The rider turns this part in gloves, without tools, to take up at least 10 mm of clutch cable slack. Datum: the end face of the bracket's nose, with depths inward.

The nose has a 15.4 mm counterbore 11 mm deep, then an M10 × 1.25 thread to 30 mm. A leaf spring, 7 mm wide, presses toward the axis with about 17 N; it bears 7 mm from the axis, 1.3 mm outside the face. Its upturned tip reaches 4.2 mm outside the face and 10.2 mm from the axis. With nothing under it, the spring stops 5.4 mm from the axis. It must give distinct clicks and never ride on the thread.

The cable's housing has an 8 mm end and pushes with 300 N; the wire is 2 mm. The wire must lay in sideways through a slit in the nose, which is 90° round from the spring, and stay trapped at every click. Mud and knocks are normal. 20,000 a year.

A hexagon under the spring gives six clicks a turn, 0.21 mm of cable each. It is 14 mm across flats and reaches 11 mm in from the wheel, so the clicks last for 11 mm of travel. Its corners are turned to 15 mm and run in the counterbore, which takes knocks off the stem until the wheel is 9.6 mm out. Over the last clicks beyond that, the stem takes them alone. A lead-in lifts the spring as the part is screwed in.

The wheel has six lobes, 31.4 mm over the tips, for gloved fingers. It is hollowed 4.5 mm deep, so that the spring's tip has room when the wheel is fully in.

The 2.5 mm slit for the wire lies in a flat. At each click it therefore stands 30° or more away from the nose's slit.

Lobes and hexagon come from an A380 die casting; thread, socket and slit are cut. Nickel plating keeps the thread from galling in the aluminium nose. The housing sits in an 8.2 mm socket.

The model, in CadQuery:

```python
"""Adjuster; z runs outward from the wheel's inner face, which is level with the nose's end face when fully in."""

from math import cos, hypot, radians, sin, tan
import cadquery as cq

CAST_DRAFT = 1.5
NOSE_R = 10
SLIT_W = 2.5
STEM_D = 10
STEM_L = 31
STEM_BORE = 5
RELIEF_D = 8.2
RELIEF_W = 2.5
MOUTH = 0.6  # chamfer on which the wire runs out of the stem
LOBES, LOBE_R, ROOT_R, LOBE_W, WHEEL_T = 6, 15.7, 12.8, 4.5, 4.5
SPIGOT_R, SPIGOT_L, SOCKET_D, SOCKET_Z = 6.2, 16, 8.2, 7  # for an 8 mm housing end
BARREL_FLATS, BARREL_D, BARREL_L, BARREL_LEAD, BARREL_DRAFT = 14, 15, 11, 1.4, 1  # a hexagon with turned corners: six clicks a turn
RECESS_R, RECESS_Z = 11.2, 4.5  # the barrel and the spring's tip run on into the wheel
DRILL_POINT = tan(radians(31))


def outline(*corners):
    """A face from its corners: (x, y) or (x, y, radius)."""
    points = [c[:2] for c in corners]
    sketch = cq.Sketch().polygon(points + points[:1])
    for c in corners:
        if len(c) > 2:
            nearest = cq.selectors.NearestToPointSelector((c[0], c[1], 0))
            sketch = sketch.reset().vertices(nearest).fillet(c[2])
    return sketch.reset()


def turned(*corners):
    """A round body about z from its corners: (r, z) or (r, z, radius)."""
    return cq.Workplane("XZ").placeSketch(outline(*corners)).revolve(360, (0, 0, 0), (0, 1, 0))


def star(inset):
    """The plan of the wheel's lobes, inset all round."""
    root, tip, foot = ROOT_R - inset, LOBE_R - inset, ROOT_R - 2
    slope = 1.5 / (LOBE_R - foot)

    def half(x):
        return LOBE_W / 2 + slope * (LOBE_R - x) - inset * hypot(1, slope)

    lobe = [(foot, -half(foot)), (tip, -half(tip)), (tip, half(tip)), (foot, half(foot))]
    return (
        cq.Sketch()
        .circle(root)
        .parray(0, 0, 360, LOBES)
        .polygon(lobe + lobe[:1])
        .reset()
        .clean()
        .vertices()
        .filter(lambda v: v.Center().Length > root + 0.5)
        .fillet(1 - inset)
        .reset()
        .vertices()
        .filter(lambda v: v.Center().Length < root + 0.5)
        .fillet(1 + inset)
        .reset()
    )


def lobed():
    """The wheel's drafted lobes."""
    height = 2 * WHEEL_T
    top = star(height * tan(radians(CAST_DRAFT))).moved(cq.Location(cq.Vector(0, 0, height)))
    return (
        cq.Workplane("XY")
        .placeSketch(star(0), top)
        .loft(ruled=True)
        .rotate((0, 0, 0), (0, 0, 1), 30)
    )


def wheel():
    """The adjuster's lobed wheel with its spigot."""
    r = SPIGOT_R
    return (
        lobed()
        .intersect(turned((0, 0), (17, 0), (17, WHEEL_T - 1), (11, WHEEL_T + 2, 2), (0, WHEEL_T + 2)))
        .union(turned((0, 0), (r + 2, 0), (r + 2, WHEEL_T + 1.7), (r + 0.3, WHEEL_T + 2.2, 1.2), (r, SPIGOT_L, 0.8), (0, SPIGOT_L)))
    )


def adjuster_casting(stem):
    """The hollowed wheel and the detent's hexagon on the given stem."""
    corner_r = BARREL_FLATS / 2 / cos(radians(30))
    hexagon = [(corner_r * cos(radians(60 * i)), corner_r * sin(radians(60 * i)), 2) for i in range(6)]
    barrel = (
        cq.Workplane("YX", origin=(0, 0, RECESS_Z))
        .placeSketch(outline(*hexagon))
        .extrude(RECESS_Z + BARREL_L, taper=BARREL_DRAFT)
    )
    # The barrel's outline on the floor of the recess
    foot = cq.selectors.BoxSelector((-9, -9, RECESS_Z - 0.1), (9, 9, RECESS_Z + 0.1), boundingbox=True)
    return (
        wheel()
        .cut(turned((0, 0), (RECESS_R + 0.25, 0), (RECESS_R, RECESS_Z, 0.6), (0, RECESS_Z)))
        .union(barrel)
        .edges(foot)
        .fillet(0.5)
        .union(stem)
    )


r, corner, neck = STEM_D / 2, BARREL_D / 2, -BARREL_L - RELIEF_W
adjuster = adjuster_casting(turned((0, 0), (0, -STEM_L), (r - 0.9, -STEM_L), (r, 0.9 - STEM_L), (r, neck), (RELIEF_D / 2, neck), (RELIEF_D / 2, 0)))
# The barrel's corners are turned, with a lead-in that lifts the spring
adjuster = adjuster.cut(turned((corner, 0), (corner, BARREL_LEAD - BARREL_L), (corner - BARREL_LEAD, -BARREL_L), (NOSE_R, -BARREL_L), (NOSE_R, 0)))
adjuster = adjuster.copyWorkplane(cq.Workplane("YX", origin=(0, 0, -STEM_L))).cskHole(STEM_BORE, STEM_BORE + 2 * MOUTH, 90)
# The housing's socket ends in the drill's point
adjuster = adjuster.cut(turned((0, SOCKET_Z - SOCKET_D / 2 * DRILL_POINT), (SOCKET_D / 2, SOCKET_Z), (SOCKET_D / 2, SPIGOT_L), (0, SPIGOT_L)))
# The wire's slit lies in a flat, so at no click is it in line with the nose's
adjuster = adjuster.cut(cq.Workplane("XY").box(LOBE_R, SLIT_W, 3 * STEM_L, centered=(False, True, True)))

result = adjuster
```
